This part seals a DN50 butterfly valve in three places: round the disc, round the stem and against both pipe flanges. The line carries water at up to 16 bar, from either side, at -20 to 110 °C.

It lives in a metal ring 43 mm long. The ring's bore is 62 mm over the middle 35 mm, and opens to 76.4 mm for the last 4 mm at each end. The pipe flanges close on the ring's faces.

The disc goes in after the seat, pushed in along the pipe. Its rim is part of a ball 53.6 mm across. At top and bottom it has hubs of 18 mm diameter with flat ends, 50.6 mm apart, which turn through 90° with it. A 12 mm stem passes through both hubs. Turning the disc should take no more than about 24 Nm. Yearly need: 2,000.

One moulded ring can do all three jobs if it is shaped as a channel. Its lips reach 7 mm out over the metal rib, so flow can't drag it out, and it can still be folded in by hand. EPDM suits hot water.

- **Disc:** the bore is 52 mm, so the rim presses 0.8 mm into 5 mm of rubber, or 16%. More squeeze would cost torque.
- **Flanges:** each lip is 5 mm thick in a 4 mm recess. It stands 1 mm proud, and the flanges squeeze that flat.
- **Stem:** the hubs' flat ends, 25.3 mm from the axis, would touch a round bore only at two sides. Raised flats at 24.5 mm meet them with the same 0.8 mm squeeze, at any angle of the disc. The stem holes are 11.4 mm, so they grip the 12 mm stem as well.

A 4 mm radius at each end of the bore, and ramps up to the flats, lead the disc in.

CAD program (OpenSCAD, mm):

```openscad
// Seat.

$fn = 96;

FACE_TO_FACE = 43;
// the rib that the seat grips
RIB_R = 31;
LIP_R = 38;
LIP_DEPTH = 4;
BORE_R = 26;
SEAT_PROUD = 1;
SEAT_FLAT = 24.5;
DISC_HUB = 18;
STEM_D = 12;
STEM_GRIP = 0.6;

BORE_FILLET = 4;
LIP_FILLET = 1.5;
eps = 0.01;

face = FACE_TO_FACE / 2 + SEAT_PROUD;
rib = FACE_TO_FACE / 2 - LIP_DEPTH;

// Section of the ring: x is the radius, y runs along the bore.
module ring_profile() {
    difference() {
        hull()
            for (side = [-1, 1]) {
                translate([BORE_R + BORE_FILLET, side * (face - BORE_FILLET)])
                    circle(BORE_FILLET, $fn = 48);
                translate([LIP_R - LIP_FILLET, side * (face - LIP_FILLET)])
                    circle(LIP_FILLET, $fn = 48);
            }
        translate([RIB_R, -rib])
            square([LIP_R - RIB_R + eps, 2 * rib]);
    }
}

// flats that the disc's hubs press on
module flats() {
    rotate([90, 0, 90])
        linear_extrude(height = DISC_HUB + 2, center = true)
            for (side = [0, 1])
                mirror([0, side])
                    polygon([
                        [-rib, BORE_R + 1],
                        [-DISC_HUB / 2 - 1, SEAT_FLAT],
                        [DISC_HUB / 2 + 1, SEAT_FLAT],
                        [rib, BORE_R + 1]
                    ]);
}

difference() {
    union() {
        rotate([-90, 0, 0])
            rotate_extrude($fn = 128)
                ring_profile();
        flats();
    }
    cylinder(h = 3 * RIB_R, r = (STEM_D - STEM_GRIP) / 2, center = true);
}
```
